Rotor vibration at 70 to 100 Hz must be kept from a drone's flight controller, and this is the platform it rides on. The controller weighs 40 g, measures 46 x 78 mm and has M3 threads underneath on a 34 x 30 mm rectangle.

Four silicone dampers of 0.4 N/mm each stand on a 60 x 50 mm rectangle about the same centre. Their necks are 7 mm across, with 2 mm between the flanges that grip the platform. Upright posts begin 41 mm to either side of the centre, and cables rise from 48 mm fore and aft. It sits under a cover. Production is 25 a year.

The platform should be stiff, light and non-conducting under the electronics. I use 2 mm phenolic laminate, which fills the dampers' necks exactly, and rout it with its holes from sheet.

At 74 x 80 mm it clears the posts by 4 mm and the cables by 8 mm, and supports the controller's full length. The damper holes are 7 mm, with 3.5 mm of laminate outside them. The controller's screws get 3.4 mm holes. Two slots, 40 x 10 mm, lie 27 mm fore and aft of centre, clear of both hole patterns, and the corners have an 8 mm radius.

The finished plate weighs about 14 g, so 54 g rides on 1.6 N/mm. That gives √(1600 / 0.054) / 2π = 27 Hz, well under the rotors' lowest working frequency. A much lighter platform would raise it, so there is no gain in cutting away more.

CAD program (build123d, mm):

```python
"""Deck."""

from build123d import *

PLATE_T = 2
M3_CLEAR = 3.4
CABLE_SLOT = (40, 10)
DAMPER_NECK = 7
DAMPERS = (60, 50)
DECK = (74, 80)
CONTROLLER_HOLES = (34, 30)
DECK_SLOT_Y = 27


def grid(w, h):
    return [(x * w / 2, y * h / 2) for x, y in ((-1, -1), (1, -1), (1, 1), (-1, 1))]


with BuildPart() as deck:
    with BuildSketch():
        RectangleRounded(*DECK, 8)
        with Locations((0, -DECK_SLOT_Y), (0, DECK_SLOT_Y)):
            SlotOverall(*CABLE_SLOT, mode=Mode.SUBTRACT)
    extrude(amount=PLATE_T)
    with Locations(*grid(*CONTROLLER_HOLES)):
        Hole(M3_CLEAR / 2)
    with Locations(*grid(*DAMPERS)):
        Hole(DAMPER_NECK / 2)

result = deck.part
```
